- Shuts the seal chamber in an aluminium cylinder head and backs up the end-of-stroke buffer.
- Datum: the floor of a recess 20 mm across and 4 mm deep. The chamber below the floor is 16.6 mm wide.
- Chamber side: a coil spring, 15.5 mm outside and 13.1 mm inside, pushes with 3 N.
- Open side: a rubber buffer, 22 mm outside with a 12 mm hole, lies across this part and the head, and needs one level face.
- The buffer presses with 2.4 MPa at full push, and with about 5.5 MPa for a moment when a load is stopped.
- A 10 mm rod passes through, up to 0.2 mm off centre, and must not touch. Air must pass along it.
- -20 to +90 °C, dry air; 1,500 a year.

A flat ring fills the recess: 4 mm thick, so the buffer lies on one level surface. The buffer bears on it between 12 and 20 mm diameter, 201 mm², so it takes up to 1,100 N. That goes straight into the recess floor, where the 64 mm² between the chamfers carry 17 MPa.

The press fit therefore only has to hold the spring's 3 N, and 0.04 mm of interference does that. Using 6061-T6, like the head around it, keeps the fit the same when hot and cold.

The 11 mm hole leaves 0.5 mm round the rod, which clears its 0.2 mm of wander and lets the air through, and it still gives the spring a full seat. It is turned from bar and faced to length, with 0.3 mm chamfers to start the press.

The part in build123d (millimetres):

```python
"""Retainer."""

from build123d import *

EDGE = 0.3  # broken edges
RETAINER_D, RETAINER_HOLE, RETAINER_L, RETAINER_PRESS = 20, 11, 4, 0.04  # shuts the chamber, flush under the front bumper


def washer(d, hole, t):
    with BuildPart() as part:
        with BuildSketch():
            Circle(d / 2)
            Circle(hole / 2, mode=Mode.SUBTRACT)
        extrude(amount=t)
    return part.part


with BuildPart() as retainer:
    add(washer(RETAINER_D + RETAINER_PRESS, RETAINER_HOLE, RETAINER_L))
    chamfer(retainer.edges().filter_by(GeomType.CIRCLE), EDGE)

result = retainer.part
```
